Please design the spring that holds a metronome's sliding weight at the chosen tempo. Moving the weight by hand should take 1 to 3 N, with a clear click at each mark.

All positions are from the weight's top edge and the rod's back face. The rod is steel, with notches across its back: 0.6 mm wide at the surface, 0.2 mm deep, with 45° flanks and 1.6 mm long. At each tempo one notch stands 16.5 mm below the top edge.

The weight offers a flat seat 0.4 mm behind the rod's back, with two 1.6 mm studs, 8.8 mm apart and 3.5 mm below the top edge. The studs stand 1.7 mm high and are staked over the spring. The seat is 13 x 5 mm. Below it the weight has only a channel 3.8 mm wide, in which the spring must run behind the rod. Dry, indoor use, many thousand clicks. Yearly need: 50,000.

The spring is a T stamped from hard 301 stainless strip, 0.25 mm thick. The bar, 12.6 x 4.2 mm, fills the seat and has 1.7 mm holes for the studs. The arm is 3.4 mm wide, so it clears the channel.

The arm bends at 6.8 mm and carries an embossed dimple at 16.5 mm. The dimple is 0.3 mm high with 45° sides. Seated, the arm leans 1.4° toward the rod and the dimple enters the notch by 0.14 mm. It rests on the flanks, not the bottom, so there is almost no play.

The arm is free from the bar's edge, 5.6 mm below the top edge, to the dimple. That is 10.9 mm, which gives 3EI/L³ = 2.0 N/mm. The arm is formed 2.5° further than it sits, so it presses with 0.8 N in the notch and 1.1 N when riding out. On 45° flanks with some friction that means about 1.5 N at the fingers. Bending stress stays near 340 MPa.

CAD program (FreeCAD, mm):

```python
"""Weight spring."""

from math import radians
import FreeCAD as App
import Part
from FreeCAD import Vector

STUDS = [(-4.4, -3.5), (4.4, -3.5)]
STUD_D = 1.6
GRIP_T = 0.25


def mirrored(corners):
    """A right half, and its image on the left."""
    return corners + [(-x, y) for x, y in reversed(corners)]


def allowance(angle, radius, t):
    return radians(abs(angle)) * (radius + k_factor(radius, t) * t)


def k_factor(radius, t):
    return 0.38 if radius <= t else 0.43 if radius <= 3 * t else 0.5


def fold(sheet, t, root, width, angle, radius):
    """Folds up the part of a flat piece that lies beyond y = -root."""
    zone = allowance(angle, radius, t)
    axis = Vector(0, -root, t + radius), Vector(-1, 0, 0)
    beyond = Part.makeBox(20, 20, 4, Vector(-10, -root - 20, -2))
    flange = sheet.common(beyond.translated(Vector(0, -zone, 0)))
    raised = flange.translated(Vector(0, zone, 0)).rotated(*axis, angle)
    section = Part.Face(Part.makePolygon([
        Vector(-width / 2, -root, 0),
        Vector(width / 2, -root, 0),
        Vector(width / 2, -root, t),
        Vector(-width / 2, -root, t),
        Vector(-width / 2, -root, 0),
    ]))
    arc = section.revolve(*axis, angle)
    return sheet.cut(beyond).fuse(arc).fuse(raised).removeSplitter()


def round_corners(sheet, t, corners, radius):
    """Fillets the upright edges of a flat piece at the given corners."""
    middles = [Vector(x, y, t / 2) for x, y in corners]
    edges = [e for e in sheet.Edges if any(e.CenterOfMass.distanceToPoint(m) < 1e-4 for m in middles)]
    return sheet.makeFillet(radius, edges)


GRIP_W, GRIP_BAR, GRIP_ROOT, GRIP_AT, GRIP_LEAN, GRIP_DIMPLE = 3.4, (12.6, 4.2), 6.8, 16.5, 1.4, (0.3, 0.3)
GRIP_NECK = STUDS[0][1] - GRIP_BAR[1] / 2
GRIP_FLAT = mirrored([
    (GRIP_W / 2, -GRIP_AT - 1.5),
    (GRIP_W / 2, GRIP_NECK),
    (GRIP_BAR[0] / 2, GRIP_NECK),
    (GRIP_BAR[0] / 2, GRIP_NECK + GRIP_BAR[1]),
])


def make_grip():
    """Leaf spring behind the sliding weight; its dimple clicks into the rod's notches.

    Drawn as it sits, with the arm at 1.4 degrees; it is formed to 3.9 degrees.
    y = 0 is the weight's top edge. z = 0 is the spring's rear face, and the rod's back is at z = 0.65.
    """
    d, h = GRIP_DIMPLE
    outline = Part.makePolygon([Vector(x, y, 0) for x, y in GRIP_FLAT + GRIP_FLAT[:1]])
    blank = Part.Face(outline).extrude(Vector(0, 0, GRIP_T))
    blank = round_corners(blank, GRIP_T, mirrored(GRIP_FLAT[1:2]), 0.5)
    blank = round_corners(blank, GRIP_T, mirrored(GRIP_FLAT[:1]), 0.6)
    blank = round_corners(blank, GRIP_T, mirrored(GRIP_FLAT[2:4]), 1)
    for x, y in STUDS:
        blank = blank.cut(Part.makeCylinder((STUD_D + 0.1) / 2, GRIP_T + 2, Vector(x, y, -1)))
    dimple = Part.makeCone(d / 2 + h, d / 2, h, Vector(0, -GRIP_AT, 0))
    blank = blank.fuse(dimple.translated(Vector(0, 0, GRIP_T))).cut(dimple)
    return fold(blank, GRIP_T, GRIP_ROOT, GRIP_W, GRIP_LEAN, 4 * GRIP_T)


result = make_grip()
Part.show(result)
```
